The lid of a vacuum gripper closes its chambers and is also what the whole gripper hangs from. Zero is the centre of the body, 230 × 320 mm, x along the short side.

The body has M5 threads at (±109, 0), (±109, ±88) and (±88, ±154), and a flat gasket on top. Its widest chamber is 76 mm across, at up to 0.8 bar below atmosphere. An aluminium post of 34 mm diameter stands on the lid at (40, 0), with a 6 mm aluminium brace from there to x = −100. The ejector is held by M4 screws at (90, 0) and (90, 88), and sucks through a 10 mm port at (90, 44). A sensor takes M4 screws at (109, −57) and (109, −31). A straight 5 mm hexagon key must pass at (40 ± 17.7, ±17.7). Load: 20 kg, and 50 N m in a hard stop. 200 a year.

Two loads meet here, and suction is the smaller. Across the 76 mm chamber, 0.08 N/mm² gives about 0.75 × 0.08 × 76² / 6² = 10 MPa. The thickness of 6 mm is for the post. It matches the brace, so the welds heat both alike, and a thinner sheet would warp more and lift off the gasket.

The material is 6061-T6, which welds to the aluminium post. The outline follows the body, 230 × 320 mm with 5 mm corners, and is laser cut; the screw and key holes are drilled in a jig.

Ten 5.5 mm holes spread the clamping round the edge. Ejector and sensor screws pass through 4.5 mm holes into the body, so they need no threads in the lid. The four key holes are 7 mm, since a 5 mm hexagon is 5.8 mm over its corners. Their edges stay 4.5 mm from the post, which leaves room for a 3 mm weld.

The part in CadQuery (millimetres):

```python
"""Manifold lid."""

import math
import cadquery as cq

TOOL_CIRCLE = 50
CLEAR = {3: 3.4, 4: 4.5, 5: 5.5, 6: 6.6, 8: 9, 10: 11, 12: 13.5}
GRIP_X = 230
GRIP_Y = 320
GRIP_WALL = 12
GRIP_CORNER = 10
GRIP_OFFSET, LID, LID_SCREW = -40, 6, 5
CUP_PITCH = 88
KEY_WAY = 7
EJECTOR_X = 90
VACUUM_PORT = 10
SENSOR_SCREWS = 26


def on_circle(d, angles):
    return [(d / 2 * math.cos(math.radians(a)), d / 2 * math.sin(math.radians(a))) for a in angles]


TOOL_SCREWS = on_circle(TOOL_CIRCLE, (45, 135, 225, 315))
RIBS = (-(GRIP_Y - GRIP_WALL) / 2, -CUP_PITCH, 0, CUP_PITCH, (GRIP_Y - GRIP_WALL) / 2)
KEY_WAYS = [(x - GRIP_OFFSET, y) for x, y in TOOL_SCREWS]     # in line with the screws of the tool flange
LID_SCREWS = [(x * (GRIP_X - GRIP_WALL) / 2, y) for x in (-1, 1) for y in RIBS[1:4]] + [(x * CUP_PITCH, y) for x in (-1, 1) for y in RIBS[::4]]
EJECTOR_AT, SENSOR_AT = (EJECTOR_X, CUP_PITCH / 2), ((GRIP_X - GRIP_WALL) / 2, -CUP_PITCH / 2)
UNIT_HOLES = [(x, y + k * span / 2) for (x, y), span in ((EJECTOR_AT, CUP_PITCH), (SENSOR_AT, SENSOR_SCREWS)) for k in (-1, 1)]

result = (
    cq.Workplane("XY")
    .box(GRIP_X, GRIP_Y, LID, centered=(True, True, False))
    .edges("|Z")
    .fillet(GRIP_CORNER / 2)
    .faces(">Z")
    .workplane(origin=(0, 0, LID))
    .pushPoints(LID_SCREWS)
    .hole(CLEAR[LID_SCREW])
    .pushPoints(UNIT_HOLES)
    .hole(CLEAR[4])
    .pushPoints(KEY_WAYS)
    .hole(KEY_WAY)
    .pushPoints([EJECTOR_AT])
    .hole(VACUUM_PORT)
)
```
